Two equal bevel gears turn the drive through 90° inside a robot's wrist, at 1:1, and one design has to serve as both. Their shafts' axes cross at the wrist centre. Each shaft offers a 62.04 mm journal with a 2 mm wide keyway 1.2 mm deep, and a shoulder 45 mm from the centre with a 1 mm adjusting shim in front of it. One shaft is hollow for a hose, so the gear can't close in on its middle. The pocket round the gears is 84 mm across. They pass 30 N m at peak, in oil, and any play shows up at the welding torch. Each robot takes two, or 4,000 a year.

A large bore and a small pocket leave only a narrow ring for teeth. Forty teeth of module 2 give an 80 mm pitch diameter and 82.3 mm over the tips, inside the 84 mm pocket. The teeth are straight, 7 mm long and stubbed, and all run to the wrist centre.

At peak the tooth force is 30 / 0.0375 = 800 N, which bends a tooth with about 160 MPa. Case-hardened 16MnCr5 carries that and resists wear.

The blank is turned, the keyway broached and the teeth milled. Near the small end of the teeth only about 2.7 mm of metal is left over the bore, so the keyway is cut just 1 mm deep. After hardening, the bore and back face are ground, the bore to a press fit on its journal. Two gears are then lapped together and kept as a pair; the ground shims set their mesh.

The part in CadQuery (millimetres):

```python
"""Mitre gear. Hardened and then lapped with its mate."""

from math import acos, cos, pi, radians, sqrt
import cadquery as cq

KEYS = {8: (2, 1.2, 1), 14: (5, 3, 2.3), 16: (5, 3, 2.3), 22: (6, 3.5, 2.8), 62: (2, 1.2, 1)}  # DIN 6885: width, depth in shaft, in hub; the thin mitre hubs take the smallest
FLANK_ANGLE, LAPPED_PLAY = 20, 0.02  # of the last gear stages: the play that the shim leaves between the lapped flanks; it takes the run-out of a ground seat
SHIM = 1
MITRE_MODULE, MITRE_TEETH, MITRE_FACE, MITRE_BORE, MITRE_BACK = 2, 40, 7, 62, 45
CHAMFER = 0.3


def keyway(bore, z0, z1):
    """The keyway of a hub, DIN 6885."""
    width, _, over = KEYS[bore]
    return cq.Workplane("XY", origin=(0, 0, z0 - 1)).box(bore / 2 + over, width, z1 - z0 + 2, centered=(False, True, False))


MITRE_R = MITRE_MODULE * MITRE_TEETH / 2
MITRE_CONE, MITRE_TIP, MITRE_ROOT = MITRE_R * sqrt(2), 0.8 * MITRE_MODULE, -1.1 * MITRE_MODULE  # stub teeth
MITRE_TOE = 1 - MITRE_FACE / MITRE_CONE


def on_cone(size, up):
    """The radius and height of a point this far over the pitch cone; size is 1 at the heel of the teeth."""
    return size * (MITRE_R + up / sqrt(2)), size * (MITRE_R - up / sqrt(2))


def mitre_blank():
    """The turned blank, with its chamfers in the profile."""
    bore, top = MITRE_BORE / 2, MITRE_BACK - SHIM
    profile = [
        (bore, 37 + CHAMFER),
        (bore + CHAMFER, 37),
        (33.2, 37),
        on_cone(MITRE_TOE, MITRE_TIP),
        on_cone(1, MITRE_TIP),
        (on_cone(1, MITRE_TIP)[0], 39.4),
        (38, 42.5),
        (38, top - CHAMFER),
        (38 - CHAMFER, top),
        (bore + CHAMFER, top),
        (bore, top - CHAMFER),
    ]
    return cq.Workplane("XZ").polyline(profile).close().revolve(360, (0, 0), (0, 1))


def mitre_half_gap(up):
    """Half the width of a gap at the heel: the involute of the back cone."""
    base = MITRE_CONE * cos(radians(FLANK_ANGLE))
    involute = lambda r: sqrt(r * r / base ** 2 - 1) - acos(base / r)
    return (MITRE_CONE + up) * ((pi * MITRE_MODULE + LAPPED_PLAY) / 4 / MITRE_CONE + involute(MITRE_CONE + up) - involute(MITRE_CONE))


def mitre_gaps():
    """Straight bevel teeth that run to the wrist centre."""
    sections = []
    for size in (MITRE_TOE - 0.02, 1.03):
        left, right = [[(size * up, size * side * mitre_half_gap(up)) for up in (MITRE_ROOT, 0, -MITRE_ROOT)] for side in (-1, 1)]
        sections.append(
            cq.Workplane(cq.Plane((size * MITRE_R, 0, size * MITRE_R), (1, 0, -1), (-1, 0, -1)))
            .moveTo(*left[0])
            .threePointArc(left[1], left[2])
            .lineTo(*right[2])
            .threePointArc(right[1], right[0])
            .close()
            .val()
        )
    gap = cq.Solid.makeLoft(sections, True)
    return cq.Workplane("XY").polarArray(0, 0, 360, MITRE_TEETH).eachpoint(lambda loc: gap.moved(loc))


result = (
    mitre_blank()
    .cut(keyway(MITRE_BORE, 36, MITRE_BACK), clean=False)
    .cut(mitre_gaps(), clean=False)
)
```
